On one side of a tracked robot the motor sits too far from the wheel axle for a direct mesh, and a gear between them closes the gap. Heights count from the wall that carries its pin.
- Pinion: 26 teeth, 24 mm from the pin's axis. Axle gear: 40 teeth, 29.6 mm away on the opposite side. Both are module 0.8, 20°, with teeth from 0.5 to 6.5 mm.
- It turns on a fixed 6 mm pin through a pressed-in bronze bush, 6 x 9 x 6.
- A 14 mm round land on the wall and the pin's 11 mm head, 6.6 mm above it, keep it in place.
- Tooth load: up to 225 N in each mesh, in both directions, at 290 rpm, in grease.
- Mass matters; 300 are needed a year.

The tooth count follows from the centres: 2 x 24 / 0.8 - 26 = 34, and the other mesh agrees. That makes 28.8 mm over the tips.

An idler's teeth are bent both ways in every turn. At 225 N on a 6 mm face the root sees about 130 MPa, which case-hardened 16MnCr5 carries easily. The gear is hobbed, then hardened.

The two tooth forces add up on the pin to 450 N, or 12.5 MPa on the bush. The bore is 9 mm for that bush. Behind the teeth a 14 mm hub stands 0.4 mm proud, so that only the hub rubs on the wall's land while the toothed rim runs clear. Over the hub the gear is 6.4 mm long in a space of 6.6 mm.

Eight 4 mm holes on a 9.5 mm radius lighten the web. They leave 1.1 mm under the roots and 3 mm round the bush.

The part in CadQuery (millimetres):

```python
"""Idler gear; z = 0 is the inner face of the teeth, 0.5 above the wall's land, and +z points to the pin's head."""

import math
import cadquery as cq

CHEEK_X = 56
CHAMBER_X = CHEEK_X + 1.5
GEAR_X, GEAR_W, BACKLASH = 58, 6, 0.05
DRIVE_MODULE = 0.8
IDLER_TEETH = 34
IDLER_BUSH = (6, 9, 6)
LEAD = 0.4  # lead-in chamfer at both ends of the bore


def polar(r, angle):
    return r * math.cos(math.radians(angle)), r * math.sin(math.radians(angle))


def turned(points):
    """Revolves (radius, z) points about z."""
    return cq.Workplane("XZ").polyline(points).close().revolve(360, (0, 0), (0, 1))


def tooth_gap(module, count):
    """The gap that follows an involute tooth of 20 degrees on +x, over the face width."""
    pitch, pressure, step = module * count / 2, math.radians(20), 360 / count
    base, tip, root = pitch * math.cos(pressure), pitch + 1.15 * module, pitch - 1.25 * module
    involute = lambda r: math.tan(a := math.acos(min(base / r, 1))) - a
    half = lambda r: math.degrees((math.pi * module / 2 - BACKLASH) / (2 * pitch) + involute(pitch) - involute(r))
    start = max(base, root)
    radii = [start + (tip - start) * f for f in (0, 0.15, 0.4, 0.7, 1)]
    flanks = [[polar(r, half(r)) for r in radii], [polar(r, step - half(r)) for r in radii]]
    feet = [polar(root, a) for a in (half(start), step / 2, step - half(start))]
    return (
        cq.Workplane("XY")
        .moveTo(*feet[0])
        .threePointArc(feet[1], feet[2])
        .lineTo(*flanks[1][0])
        .spline(flanks[1][1:], includeCurrent=True)
        .lineTo(*flanks[0][-1])
        .spline(flanks[0][-2::-1], includeCurrent=True)
        .close()
        .extrude(GEAR_W)
    )


def cut_teeth(blank, module, count):
    """Cuts the teeth into a blank, from z = 0 over the face width."""
    gap = tooth_gap(module, count).val()
    gaps = cq.Workplane("XY").polarArray(0, 0, 360, count).eachpoint(lambda loc: gap.moved(loc))
    return blank.cut(gaps)


def bored(bore, z0, z1):
    """The bore of a turned ring from z1 back to z0, with a lead-in at each end."""
    return [(bore / 2 + LEAD, z1), (bore / 2, z1 - LEAD), (bore / 2, z0 + LEAD), (bore / 2 + LEAD, z0)]


def tip_r(module, count):
    return module * (count + 2) / 2


def gear_blank(module, count, bore, inner=(), outer=()):
    """The outside from the back to the front, with the hubs before and behind the teeth; then the bore."""
    outside = [*inner, (tip_r(module, count), 0), (tip_r(module, count), GEAR_W), *outer]
    return [*outside, *bored(bore, outside[0][1], outside[-1][1])]


BOSS_FACE = CHAMBER_X + 0.1 - GEAR_X  # back of the hub, drawn 0.1 above the wall's land
IDLER_GEAR_PROFILE = gear_blank(DRIVE_MODULE, IDLER_TEETH, IDLER_BUSH[1], [(7, BOSS_FACE), (7, 0)])
IDLER_HOLE_D, IDLER_HOLES = 4, [polar(9.5, 45 * k) for k in range(8)]  # to lighten it

gear = cut_teeth(turned(IDLER_GEAR_PROFILE), DRIVE_MODULE, IDLER_TEETH)
holes = cq.Workplane("XY").pushPoints(IDLER_HOLES).circle(IDLER_HOLE_D / 2).extrude(GEAR_W)

result = gear.cut(holes)
```
